A robot's lifting platform is guided by two upright rods. This part stands one rod on the base plate and keeps it square.

- Yearly need: 600.
- Rod: 25 mm ground h6 shafting, hardened skin, with an M8 thread in its lower end.
- Base plate: steel, 9 mm thick at a faced spot 57 mm across, with a 30 mm through hole that sets the rod's centre. The spot is the datum.
- A guide sleeve, 36 mm across, slides down the rod to 37 mm above the datum.
- Nothing may stand out below the plate by more than 5 mm.
- Load: the platform's turning torque pushes the rod sideways with 970 N, 136 mm above the datum, in either direction.
- Overrun: should the upper limit switch fail, the platform runs against caps on top of the two rods, and pulls each rod up with 9 kN.
- The rod must not work loose under reversing load.

The load is a moment: 970 N × 136 mm = 132 N m, back and forth. A loose rod would soon rock, so it is pressed 24 mm deep into a bore 0.04 mm under its size. An M8 countersunk screw from below draws it onto the floor of its seat and keeps it there. Even without the press fit, this screw would bear the 9 kN of an overrun: 9000 N / 36.6 mm² = 246 MPa, where class 8.8 yields at 640 MPa.

The foot is turned from free-cutting steel, 56 mm across, to fill the faced spot. It is 28 mm high, which leaves 9 mm under the sleeve. A spigot 4 mm long fits the plate's 30 mm hole with 0.03 mm of play and sets the centre.

Four M6 screws from below hold it on a 43 mm circle. Tilting about the foot's edge, the most loaded one sees about 1.6 kN, and an overrun adds 9 kN / 4 = 2.25 kN. Together that is about 3.9 kN, well under its tightening force, so the joint stays shut. Their threads are 14 mm deep, with 6 mm of steel between them and the rod's bore.

CAD program (build123d, mm):

```python
"""Lift foot. The lift rod is pressed into it and drawn onto the floor of its seat; it is screwed to the base plate from below."""

import math
from build123d import *

PILOT_L, PILOT_PLAY = 4, 0.03  # the spigot's length, and its play in the base plate's hole
GUIDE_ROD_D = 25
GUIDE_PRESS = 0.04
LIFT_FOOT_D, LIFT_FOOT_H, LIFT_FOOT_FLOOR, LIFT_FOOT_SPIGOT, LIFT_FOOT_PCD = 56, 28, 4, 30, 43
FLIP = Rot(180, 0, 0)
CLEARANCE = {3: 3.4, 4: 4.5, 5: 5.5, 6: 6.6, 8: 9}  # ISO 273, medium


def polar(r, angle, about=(0, 0)):
    return about[0] + r * math.cos(math.radians(angle)), about[1] + r * math.sin(math.radians(angle))


def circle_of(pcd, count, start=0):
    return [Pos(*polar(pcd / 2, start + 360 * k / count)) for k in range(count)]


def each(places, pattern, z=0):
    """The pattern at every one of the places, z above it."""
    return [place * Pos(0, 0, z) * spot for place in places for spot in pattern]


def turned(*points):
    """A half section (radius, height), ready to revolve about z."""
    with BuildSketch(Plane.XZ) as section:
        Polygon(*points, align=None)
    return section.sketch


LIFT_FOOT_PATTERN = circle_of(LIFT_FOOT_PCD, 4)


def foot_section(spigot, outside, bore, floor):
    """Half section of a rod's foot that stands on z = 0: spigot, the points `outside`, the rod's seat and a countersink."""
    s, r, hole, head, top = (spigot - PILOT_PLAY) / 2, bore / 2, CLEARANCE[8] / 2, 1.12 * 8, outside[-1][1]
    return turned(
        (head, -PILOT_L), (s - 0.6, -PILOT_L), (s, 0.6 - PILOT_L), (s, 0), *outside, (r + 0.6, top), (r, top - 0.6), (r, floor),
        (hole, floor), (hole, head - hole - PILOT_L)
    )


r = LIFT_FOOT_D / 2
outside = [(r, 0), (r, LIFT_FOOT_H - 1), (r - 1, LIFT_FOOT_H)]
with BuildPart() as foot:
    revolve(foot_section(LIFT_FOOT_SPIGOT, outside, GUIDE_ROD_D - GUIDE_PRESS, LIFT_FOOT_FLOOR))
    with Locations(each([FLIP], LIFT_FOOT_PATTERN)):
        Hole(6 / 2, 14)

result = foot.part
```
